On a folding chair's 22 mm front cross tube, one part has to take the folding links and also give the seat's latch something to hold. Measured from the tube's axis, the links' 6 mm pin lies 16 mm behind and 22 below, with the links 3.6 mm apart; the latch is a stirrup with a 9 mm wide window, whose 4.5 mm thick bar comes down from above, must be pushed forwards on the way, and then rests 41 mm ahead with its top 32.5 below. The bar can pull up with 600 N, and to release, it swings forwards until its rear face is 48.8 mm ahead; 30,000 a year, indoors and partly in sight.

Both jobs lie in one vertical plane, so a flat plate does them. At 3 mm it has 0.3 mm of play to each link. It is S235, blanked and pierced in one stroke, welded to the tube and chromed with it. A half-round cut-out embraces the tube, for a long weld.

The eye has a 6.2 mm hole in a 9 mm radius. Forwards runs a tooth with a flat underside 31 mm below the axis, 1.5 above the bar. Its nose is a 45° ramp that pushes the descending stirrup forwards. With its corners rounded to 1.5 mm, the tip ends 46.9 mm ahead, so the released bar clears it by about 2.

The tooth deepens towards the tube. Where it is 15.6 mm deep, 15 mm behind the bar, the stress is 600 × 15 / (3 × 15.6² / 6) ≈ 74 MPa.

The model, in CadQuery:

```python
"""Link lug. The origin is the axis of the front cross tube, half of which it embraces. The lug is drawn turned: x runs down and back to the links' pin, and y forwards and down. The seat's latch rides down the tooth's ramp and snaps under it."""

import cadquery as cq
from math import asin, atan2, cos, hypot, sin

CROSS_D = 22
SPAN = 206
PLAY = 0.1
SEAT_PIN, LEG_PIN = cq.Vector(68, 0, 1.5), cq.Vector(190, 0, -22)  # these and LATCH_PIN: x forwards and z up from the seat's hinge, which lies SPAN behind the front cross tube
EAR_T = 3
EAR_R = 9
LUG_W = 30
CLEVIS_D = 6
LATCH_PIN = cq.Vector(247, 0, SEAT_PIN.z)
TOOTH_TIP, RAMP_L, RAMP_H = 8, 9, 9  # the link lug's tooth, which stands in the window
LINK_HOLE = CLEVIS_D + 2 * PLAY
LUG_L = (LEG_PIN - cq.Vector(SPAN, 0, 0)).Length
TOOTH_Z = LEG_PIN.z - EAR_R


def ear_outline(root, length):
    """A tab along x that narrows from its root to a round eye."""
    lean = atan2(root / 2, length) - asin(EAR_R / hypot(root / 2, length))
    x, y = EAR_R * sin(lean), EAR_R * cos(lean)
    return (
        cq.Workplane("XY")
        .moveTo(0, -root / 2)
        .lineTo(length + x, -y)
        .threePointArc((length + EAR_R, 0), (length + x, y))
        .lineTo(0, root / 2)
        .close()
    )


def on_lug(x, z):
    turn = -atan2(LEG_PIN.z, LEG_PIN.x - SPAN)
    return (
        (x - SPAN) * cos(turn) - z * sin(turn),
        (x - SPAN) * sin(turn) + z * cos(turn),
    )


tip = LATCH_PIN.x + TOOTH_TIP
ramp = [on_lug(tip, TOOTH_Z), on_lug(tip - RAMP_L, TOOTH_Z + RAMP_H)]
tooth = (
    cq.Workplane("XY")
    .polyline([(0, 0), on_lug(LEG_PIN.x, TOOTH_Z), *ramp, (0, LUG_W / 2)])
    .close()
    .extrude(EAR_T / 2, both=True)
    .edges("|Z")
    .edges(">Y or <X")
    .fillet(EAR_T / 2)
)
holes = (
    cq.Workplane("XY")
    .circle(CROSS_D / 2)
    .moveTo(LUG_L, 0)
    .circle(LINK_HOLE / 2)
    .extrude(EAR_T, both=True)
)
lug = ear_outline(LUG_W, LUG_L).extrude(EAR_T / 2, both=True).union(tooth).cut(holes)

result = lug
```
